- Holds three equal spur gears in a row that carry a drive past a robot wrist's bend joint; a flat lid closes it.
- Datum: the bend axis, and the pad on the hand where the case seats. Heights count outward.
- Gears: 68 mm across, 14 wide, at 0, 64 and 128 mm from the bend axis, heights 21 to 35. Shaft ends reach 42.
- Hand's pad, at 128: bore 50 H7 with an O-ring in it at −8, four M6 on a 66 mm circle with 1 mm sealing washers under their heads, a 6 mm dowel 42 to the side.
- Shaft at 128: two taper roller bearings, 35 outside, at −35 to −23.25 and 3.25 to 15, with a shim and circlip.
- At 0, the wrist's boss turns in the case; its 55 mm ground ring ends at height 19 and takes a 55 × 72 × 8 lip seal.
- At 64: a fixed 16 mm pin, loaded with 2.5 kN.
- Grease inside, IP54 outside.
- 200 a year.

The gear centres, the bearing bore and the seal seat all have to sit true to one another, so one block of 6061-T6 is milled in two set-ups. At this volume that saves a pattern.

The case is a slot shape of 232 × 104 mm, 44 high. The gear room is 78 wide, which leaves 5 mm round the gears and a 13 mm wall. Its floor lies 2 mm under the gears, and the rim is 2 mm above the shaft ends.

At 128 mm a spigot reaches 39 mm into the hand. Both taper bearings sit in one bore through the spigot and the floor, so the shaft's line and the case's location share one axis.

The lip seal hangs 128 mm away from the middle of the screw circle. The dowel hole is therefore reamed to size without play, to stop the case swinging the seal off its ring.

For the lid, the rim has eight M5 threads and a groove for 2 mm cord inside them. Two M10 × 1 plugs let grease in and out.

The part in CadQuery (millimetres):

```python
"""Gear case. Z is the bend axis and points outward; the hand's pad is at z = 76, and the row of gears runs toward -X."""

import math
import cadquery as cq

LEAD = 1  # lead-in of seats and spigots
PLAY = 0.04  # off a spigot or shaft that slips into an H7 bore
PLUG, PLUG_PITCH, PLUG_LENGTH = 10, 1, 8  # DIN 906 taper plugs seal in their thread
PITCH = {3: 0.5, 4: 0.7, 5: 0.8, 6: 1, 8: 1.25, 10: 1.5, 12: 1.75, 16: 2, 20: 2.5}
TAP_DRILL = {3: 2.5, 4: 3.3, 5: 4.2, 6: 5, 8: 6.8, 10: 8.5, 12: 10.2, 16: 14, 20: 17.5}
CLEAR = {3: 3.4, 4: 4.5, 5: 5.5, 6: 6.6, 8: 9, 10: 11, 12: 13.5, 16: 17.5}
COUNTERBORE = {5: 10, 6: 11, 8: 15, 10: 18, 12: 20, 16: 26}
CIRCLIP = {32: (33.7, 1.2, 1.3, 3.2), 35: (37, 1.5, 1.6, 3.4), 55: (58, 2, 2.15, 5), 80: (83.5, 2.5, 2.65, 7)}  # DIN 472: groove, thickness, groove width, band
BEARING = {6002: (15, 32, 9), 6202: (15, 35, 11), 6907: (35, 55, 10), 6010: (50, 80, 16), 30202: (15, 35, 11.75)}
DRILL_POINT = 140

THIN_GLAND = (2.5, 1.6)
CROSS_BEARINGS_END, SETTING_SHIM = 91, (30, 34.9, 0.5)  # the shim behind a pair of taper rollers is chosen to leave them no play
CROSS_BEARINGS = (41, CROSS_BEARINGS_END - BEARING[30202][2])
CROSS_BOSS = 50
CROSS_BOSS_END = 95
TAPER_LIP = 30
SEAL_TRACK = (CROSS_BOSS, 55, 20)
CROSS_SEAL = (SEAL_TRACK[1], 72, 8)
TRAIN_MODULE = 2
TRAIN_TEETH = 32
TRAIN_STEP = TRAIN_MODULE * TRAIN_TEETH
CASE_SEAT, CASE_FLOOR, CASE_TOP, CASE, CASE_ROOM, CASE_SPIGOT = 76, 95, 120, 104, 78, 50  # z of the seat, the floor and the rim; widths of the case and its room; the spigot's diameter
LAYSHAFT = (-2 * TRAIN_STEP, 0)
CASE_DOWEL_SPOT = (0, 42)  # it has no play, and holds the lip seal at the case's far end on its track
LID_RADIUS = 46.5
LID_SEAL = 83
LID_SPOTS = [(x, y * LID_RADIUS) for x in (0, -TRAIN_STEP, -2 * TRAIN_STEP) for y in (1, -1)] + [(LID_RADIUS, 0), (-2 * TRAIN_STEP - LID_RADIUS, 0)]
IDLER_AXIS = (-TRAIN_STEP, 0)
IDLER_FOOT = 16


def turn(corners, axis=(0, 0)):
    """Revolves (diameter, height) corners about a vertical axis."""
    return (
        cq.Workplane("XZ", origin=(*axis, 0))
        .polyline([(d / 2, z) for d, z in corners])
        .close()
        .revolve(360, (0, 0), (0, 1))
    )


def blind_holes(plane, spots, d, depth, core, deep):
    """Holes against the plane's normal, each with its drilled core and drill point."""
    point = core / 2 / math.tan(math.radians(DRILL_POINT / 2))
    hole = turn([(0, 0), (d, 0), (d, -depth), (core, -depth), (core, -deep), (0, -deep - point)]).val()
    return cq.Workplane(plane).pushPoints(spots).eachpoint(lambda loc: hole.moved(loc), True)


def case_outline(z, *widths):
    outline = cq.Workplane("XY", origin=(*IDLER_AXIS, z))
    for width in widths:
        outline = outline.slot2D(2 * TRAIN_STEP + width, width)
    return outline


case = case_outline(CASE_SEAT, CASE).extrude(CASE_TOP - CASE_SEAT)
case = case.cut(case_outline(CASE_FLOOR, CASE_ROOM).extrude(CASE_TOP - CASE_FLOOR))

spigot_end = CROSS_BEARINGS[0] - 4
spigot = (
    cq.Workplane("XY", origin=(*LAYSHAFT, spigot_end))
    .circle((CASE_SPIGOT - PLAY) / 2)
    .extrude(CASE_SEAT - spigot_end)
    .faces("<Z")
    .edges()
    .chamfer(LEAD)
)
case = case.union(spigot)

# The seat of a bevel shaft's two taper roller bearings, with a lip at one end and a shim and a circlip at the other.
bore = BEARING[30202][1]
groove, _, groove_width, _ = CIRCLIP[bore]
groove_start = CROSS_BEARINGS_END + SETTING_SHIM[2]
case = case.cut(
    turn(
        [
            (0, 30),
            (TAPER_LIP, 30),
            (TAPER_LIP, CROSS_BEARINGS[0]),
            (bore, CROSS_BEARINGS[0]),
            (bore, groove_start),
            (groove, groove_start),
            (groove, groove_start + groove_width),
            (bore, groove_start + groove_width),
            (bore, CROSS_BOSS_END - 0.5),
            (bore + 1, CROSS_BOSS_END),
            (0, CROSS_BOSS_END),
        ],
        LAYSHAFT,
    )
)

# The lip seal's seat, and the way through for its track
seal_floor = CASE_SEAT + CROSS_SEAL[2] + 2
case = case.cut(
    turn(
        [
            (0, CASE_SEAT),
            (CROSS_SEAL[1] + 2 * LEAD, CASE_SEAT),
            (CROSS_SEAL[1], CASE_SEAT + LEAD),
            (CROSS_SEAL[1], seal_floor),
            (SEAL_TRACK[1] + 4, seal_floor),
            (SEAL_TRACK[1] + 4, CASE_FLOOR),
            (0, CASE_FLOOR),
        ]
    )
)

# The groove for the lid's round cord
case = case.cut(case_outline(CASE_TOP, LID_SEAL + THIN_GLAND[0], LID_SEAL - THIN_GLAND[0]).extrude(-THIN_GLAND[1]))

# Screws and idler, from the floor
case = (
    case.copyWorkplane(cq.Workplane("XY", origin=(*LAYSHAFT, CASE_FLOOR)))
    .polarArray(66 / 2, 45, 360, 4)
    .cboreHole(CLEAR[6], COUNTERBORE[6], 7)
)
case = (
    case.copyWorkplane(cq.Workplane("XY", origin=(0, 0, CASE_FLOOR)))
    .pushPoints([IDLER_AXIS])
    .hole(IDLER_FOOT)
)

# Dowel, reamed from the seat
dowel_plane = cq.Plane((LAYSHAFT[0] + CASE_DOWEL_SPOT[0], CASE_DOWEL_SPOT[1], CASE_SEAT), (1, 0, 0), (0, 0, -1))
case = case.cut(blind_holes(dowel_plane, [(0, 0)], 6, 9, 5.8, 9 + 2))

# Lid screws, tapped from the rim
lid_plane = cq.Plane((0, 0, CASE_TOP), (1, 0, 0), (0, 0, 1))
case = case.cut(blind_holes(lid_plane, LID_SPOTS, 5, 11, TAP_DRILL[5], 11 + 3 * PITCH[5]))

# Plugs, through the side walls
for way in (1, -1):
    plug_plane = cq.Plane((-TRAIN_STEP / 2, way * CASE / 2, (CASE_FLOOR + CASE_TOP) / 2), (1, 0, 0), (0, way, 0))
    case = case.cut(
        blind_holes(
            plug_plane,
            [(0, 0)],
            PLUG,
            PLUG_LENGTH + 3 * PLUG_PITCH,
            PLUG - PLUG_PITCH,
            (CASE - CASE_ROOM) / 2 + 1,  # a plug's hole is drilled on this far
        )
    )

result = case
```
